Each front leg of our calibration rig needs its foot set further out, or a push at the top would tip the rig. Design the piece that carries the foot. Take the centre of the leg's lower end as datum. The leg is a welded aluminium tube, cut level, with an oval end of 74.4 x 73 mm, 62 mm above the floor; its top is closed. The foot's M10 stud stands 230 mm to the side of the datum. The foot's shoulder is 27 mm above the floor, a 5 mm lock nut sits under your piece, and the foot needs 8 mm of adjustment each way. In the worst push one foot carries 270 N. The foot should not give by more than half a millimetre. Two a year, for indoor use.

This is a cantilever: 270 N acts 193.5 mm beyond the leg's wall, which makes 52 N m. The height left after nut and adjustment is 22 mm, so I use 20 mm plate of 6061-T6, which welds to the leg.

At the leg's edge the plate is 79 mm wide, and the stress is 52,200 / (79 x 20²/6) = 10 MPa. Stiffness decides the thickness. At 20 mm the foot gives about 0.2 mm; at 10 mm it would give eight times as much.

The outline is laser cut, so its shape costs nothing extra. An 86 mm round end leaves a weld ledge about 6 mm wide round the leg. Straight flanks taper to a 40 mm round end, since the bending moment falls towards the foot.

The M10 hole is tapped through the full 20 mm. A 6 mm hole under the leg vents the closed tube while it is welded.

The part in build123d (millimetres):

```python
"""Outrigger. The origin lies on its underside, 20 mm straight below the centre of the leg's lower end; x runs towards the foot, z up."""

from dataclasses import dataclass
from math import acos, cos, degrees, radians, sin, tan
from build123d import *

PITCH = {2.5: 0.45, 3: 0.5, 4: 0.7, 5: 0.8, 6: 1, 8: 1.25, 10: 1.5}  # ISO coarse threads
CORE = {2.5: 2.05, 3: 2.5, 4: 3.3, 5: 4.2, 6: 5, 10: 8.5}  # tap drills
POINT = 118  # drill point
REAM_STOCK, REAM_ROOM = 0.2, 1  # a reamed hole is drilled so much smaller and deeper
FOOT_PLATE_D = 86
FOOT_PLATE_T = 20
OUTRIGGER_L, OUTRIGGER_END = 230, 40  # sets each front foot so far outside its leg: a push of a fifth of the rig's weight at its top doesn't tip it
FOOT_THREAD = 10
UP = (Align.CENTER, Align.CENTER, Align.MIN)


def polar(r, angle):
    return r * cos(radians(angle)), r * sin(radians(angle))


@dataclass
class Holes:
    """Like holes: their mouths, the way into the metal, and whether they are drilled, flat-bottomed, tapped or reamed."""
    mouths: list
    way: tuple
    d: float
    depth: float
    kind: str = "drilled"
    through: bool = False

    @property
    def drill_d(self):
        return CORE[self.d] if self.kind == "tapped" else self.d - REAM_STOCK * (self.kind == "reamed")

    @property
    def drill_depth(self):
        return self.depth + (3 * PITCH[self.d] if self.kind == "tapped" else REAM_ROOM * (self.kind == "reamed"))

    @property
    def point(self):
        return 0 if self.kind == "flat" else self.drill_d / 2 / tan(radians(POINT / 2))


def drill(*sets):
    """Cuts sets of holes in the piece that is being built."""
    for holes in sets:
        with Locations(*[Plane(mouth, z_dir=holes.way) for mouth in holes.mouths]):
            Cylinder(holes.d / 2, holes.depth, align=UP, mode=Mode.SUBTRACT)
            if holes.point and not holes.through:
                Cylinder(holes.drill_d / 2, holes.drill_depth, align=UP, mode=Mode.SUBTRACT)
                with Locations((0, 0, holes.drill_depth)):
                    Cone(holes.drill_d / 2, 0, holes.point, align=UP, mode=Mode.SUBTRACT)


PZ = (0, 0, 1)
OUTRIGGER_TAP = Holes([(OUTRIGGER_L, 0, 0)], PZ, FOOT_THREAD, FOOT_PLATE_T, "tapped", True)
OUTRIGGER_VENT = Holes([(0, 0, 0)], PZ, 6, FOOT_PLATE_T, through=True)


def outrigger_outline():
    flank = degrees(acos((FOOT_PLATE_D - OUTRIGGER_END) / 2 / OUTRIGGER_L))
    (x0, y0), (x1, y1) = polar(FOOT_PLATE_D / 2, flank), polar(OUTRIGGER_END / 2, flank)
    with BuildSketch() as outline:
        with BuildLine():
            ThreePointArc((x0, y0), (-FOOT_PLATE_D / 2, 0), (x0, -y0))
            Line((x0, -y0), (OUTRIGGER_L + x1, -y1))
            ThreePointArc((OUTRIGGER_L + x1, -y1), (OUTRIGGER_L + OUTRIGGER_END / 2, 0), (OUTRIGGER_L + x1, y1))
            Line((OUTRIGGER_L + x1, y1), (x0, y0))
        make_face()
    return outline.sketch


with BuildPart() as outrigger:
    extrude(outrigger_outline(), amount=FOOT_PLATE_T, dir=PZ)
    drill(OUTRIGGER_TAP, OUTRIGGER_VENT)

result = outrigger.part
```
